This link joins foot and shank in a walking robot's left leg. Its origin is on the foot's pitch axis, along x; front is -y, the leg's inner side -x. The roll axis runs along y at x = -31, z = 87.

Each axis has a drive that sits inside the link. Two hubs enter 16 mm holes from outside, with flanges on faces at x = ±37 for pitch, and y = -13 and 61 for roll. M4 screws sit 14 mm either side of each hub: along y for pitch, and on a 45° line rising inward for roll. They run in flanged bushes, 8 mm thick and 7.9 long, pressed in from inside, which must squeeze the wall by 0.1.

The pitch drive reaches up to 25.5 from x = 0 and sweeps a radius of 34.3. The roll drive, at ±20°, dips 38 below its axis. Either axis can give 22 N m. Keep it light. Two a year, in damp or dry air.

Two forks at right angles, back to back, make this link. I mill it from a PA6 block, since it must be light and two a year allow no tool.

The bushes settle the walls: 8 mm, to be squeezed by 0.1. At 22 N m over two hubs, with screws 28 mm apart, each bush presses on the nylon with about 390 N, or 6 MPa.

The lower fork is 58 mm wide inside, which leaves at least 3.5 beside the drive. A base 11 mm thick joins the forks. Its underside at z = 35 clears the pitch drive's sweep by 0.7 mm, and its top at z = 46 leaves 3 mm under the roll drive at full tilt.

The upper fork stands 24 mm behind the pitch axis, so the cheeks slope back to meet it. It reaches inward to x = -49 to surround the offset roll hubs; its outer edge is stepped in by 8 mm near the top. Windows in the base and the rear wall take out weight.

The model, in CadQuery:

```python
"""Left ankle link."""

import math
import cadquery as cq

KNEE_Z = 316
ANKLE_ROLL_Z = 166
ANKLE_Z = 79
ANKLE_ROLL_Y = 24  # the roll drive's middle, behind the pitch axis
LEAD_IN = 0.5
BUSH_D = 8
BUSH_WALL = 8
CENTRES = 31
FORK_W, CHEEK_T, CHEEK_R, YOKE_WALL = 74, BUSH_WALL, 20, BUSH_WALL
HUB_D = 16
CRANK_R = 14
CRANK_SLANT = 45
ANKLE_BASE, ANKLE_BASE_T, ANKLE_IN, ANKLE_CROWN, ANKLE_NOTCH, ANKLE_NOTCH_Z, ANKLE_HEEL = 35, 11, 49, 18, 8, 81, 28
ANKLE_EDGE_R, ANKLE_HEEL_Z, WINDOW_R = 4, 25, 8.5
ANKLE_WINDOWS, ANKLE_WINDOW_AT = ((42, 46), (34, 42)), (-5, 73)
HIP_POCKET_R = 8.5

CRANK_HOLES = [(-CRANK_R, 0), (CRANK_R, 0)]
ANKLE_RISE = ANKLE_ROLL_Z - ANKLE_Z


def hub_seats(link, centre, axis, across, wall, bush_d=BUSH_D):
    """Both cheeks take a hub and two nut bushes. The bushes lie along across."""
    for side in (1, -1):
        normal = cq.Vector(*axis) * side
        face = cq.Plane(cq.Vector(*centre) + normal * (FORK_W / 2), across, normal)
        link = (
            link.copyWorkplane(cq.Workplane(face))
            .pushPoints([(0, 0)])
            .cskHole(HUB_D, HUB_D + 2 * LEAD_IN, 90, depth=wall)
            .copyWorkplane(cq.Workplane(face))
            .pushPoints(CRANK_HOLES)
            .hole(bush_d, wall)
        )
    return link


def make_right_ankle_link():
    """Origin on the ankle's pitch axis. A yoke for the roll drive stands on a fork for the pitch drive."""
    outer, top, front = -FORK_W / 2, ANKLE_RISE + ANKLE_CROWN, ANKLE_ROLL_Y - FORK_W / 2
    back = ANKLE_ROLL_Y + FORK_W / 2

    fork = (
        cq.Workplane("YZ", origin=(outer, 0, 0))
        .circle(CHEEK_R)
        .extrude(FORK_W)
    )
    web = (
        cq.Workplane("YZ", origin=(outer, 0, 0))
        .polyline([(-CHEEK_R, 0), (CHEEK_R, 0), (ANKLE_HEEL, ANKLE_HEEL_Z), (ANKLE_HEEL, ANKLE_BASE), (front, ANKLE_BASE)])
        .close()
        .extrude(FORK_W)
    )
    fork = fork.union(web).cut(cq.Workplane("XY").box(FORK_W - 2 * CHEEK_T, FORK_W, 2 * ANKLE_BASE))

    crown = [(ANKLE_IN, top), (outer + ANKLE_NOTCH, top)]
    inside = (outer + ANKLE_NOTCH, ANKLE_ROLL_Y, ANKLE_NOTCH_Z + ANKLE_NOTCH)
    yoke = (
        cq.Workplane("XZ", origin=(0, back, 0))
        .polyline([(outer, ANKLE_BASE), (ANKLE_IN, ANKLE_BASE), *crown, (inside[0], inside[2]), (outer, ANKLE_NOTCH_Z)])
        .close()
        .extrude(FORK_W)
        .edges("|Y")
        .edges(cq.selectors.NearestToPointSelector(inside))
        .fillet(HIP_POCKET_R)
        .edges("|Y and >Z")
        .fillet(ANKLE_EDGE_R)
    )
    room = (
        cq.Workplane("XY", origin=(0, ANKLE_ROLL_Y, ANKLE_BASE + ANKLE_BASE_T))
        .box(2 * ANKLE_IN, FORK_W - 2 * YOKE_WALL, top, centered=(True, True, False))
    )
    link = fork.union(yoke).cut(room)

    base_window = (
        cq.Workplane("XY", origin=(0, ANKLE_ROLL_Y, ANKLE_BASE))
        .rect(*ANKLE_WINDOWS[0])
        .extrude(ANKLE_BASE_T)
        .edges("|Z")
        .fillet(WINDOW_R)
    )
    wall_window = (
        cq.Workplane("XZ", origin=(ANKLE_WINDOW_AT[0], back, ANKLE_WINDOW_AT[1]))
        .rect(*ANKLE_WINDOWS[1])
        .extrude(YOKE_WALL)
        .edges("|Y")
        .fillet(WINDOW_R)
    )
    link = link.cut(base_window).cut(wall_window)

    slant = math.radians(CRANK_SLANT)
    link = hub_seats(link, (0, 0, 0), (1, 0, 0), (0, 1, 0), CHEEK_T)
    return hub_seats(
        link,
        (CENTRES, ANKLE_ROLL_Y, ANKLE_RISE),
        (0, 1, 0),
        (math.cos(slant), 0, math.sin(slant)),
        YOKE_WALL,
    )


def make_left_ankle_link():
    return make_right_ankle_link().mirror("YZ")


result = make_left_ankle_link()
```
